With its lid off and its breaker off, a home battery's control unit still has live parts, at up to 657 V. This part keeps an electrician's hands off them from above. Datum: a point on the deck, z up; sizes in mm.

- Live contactors, fuse, shunt and their terminals lie within x = -50 to 160 and y = 6 to 90. The highest point is z = 75.
- A precharge relay at x = -105 to -71, y = 51 to 81 is to be covered too.
- Four insulating posts with M4 threads end at z = 85, at (-50, 12), (162, 12), (-50, 86) and (162, 86).
- Two 6.6 mm leads run along x at y = 26 and 70 and must be held up under the part near x = -100.
- A circuit board in front, below y = -10, stays reachable.
- The electrician should see the parts without removing it.
- Flame-retardant; 10,000 a year.

Seeing without touching calls for a clear sheet, and 657 V for an insulator. Polycarbonate V0, 2 mm thick, is both and doesn't shatter.

The sheet is 282 × 94 mm. It runs from x = -112 to 170 and from y = 2 to 96, so it overlaps the live area on every side and covers the relay, yet leaves the board free. Four 4.5 mm holes take the post screws. Two pairs of slots at x = -100 let the leads be tied to the underside, clear of the relay's terminals.

The weak point is stiffness. A 10 N push midway between the posts, 212 mm apart, could bend the sheet by 10 × 212³ / (48 × 2,350 × 63) = 13 mm if the posts gave no restraint. It could then touch the fuse, 10 mm below. That is acceptable, since the sheet itself insulates and has no opening there.

A flat part needs no mould; a steel-rule die cuts it complete.

CAD program (CadQuery, mm):

```python
"""Touch guard. Covers contactors, bars, fuse and shunt, which stay live with the breaker off; the breaker leads are tied under it.
x and y are as on the deck; z = 0 is the sheet's underside, 85 above the deck."""

import cadquery as cq

CLEAR = {3: 3.2, 4: 4.5, 5: 5.5, 6: 6.6}
LANES = (26, 70)
GUARD = (282, 94, 6)
GUARD_AT = (29, 49)
GUARD_T = 2
GUARD_TIE_X = -100
GUARD_POSTS = [(x, y) for x in (-50, 162) for y in (12, 86)]


def tie_slots(body, places, length=8):
    """Cuts a pair of slots at each place, for a tie round wires that run along them."""
    points = [(x, y + dy) for x, y in places for dy in (-5, 5)]
    slots = cq.Workplane("XY").pushPoints(points).slot2D(length, 3).extrude(GUARD_T)
    return body.cut(slots)


guard = (
    cq.Workplane("XY")
    .center(*GUARD_AT)
    .rect(GUARD[0], GUARD[1])
    .extrude(GUARD_T)
    .edges("|Z")
    .fillet(GUARD[2])
)
posts = cq.Workplane("XY").pushPoints(GUARD_POSTS).circle(CLEAR[4] / 2).extrude(GUARD_T)
guard = guard.cut(posts)

result = tie_slots(guard, [(GUARD_TIE_X, y) for y in LANES])
```
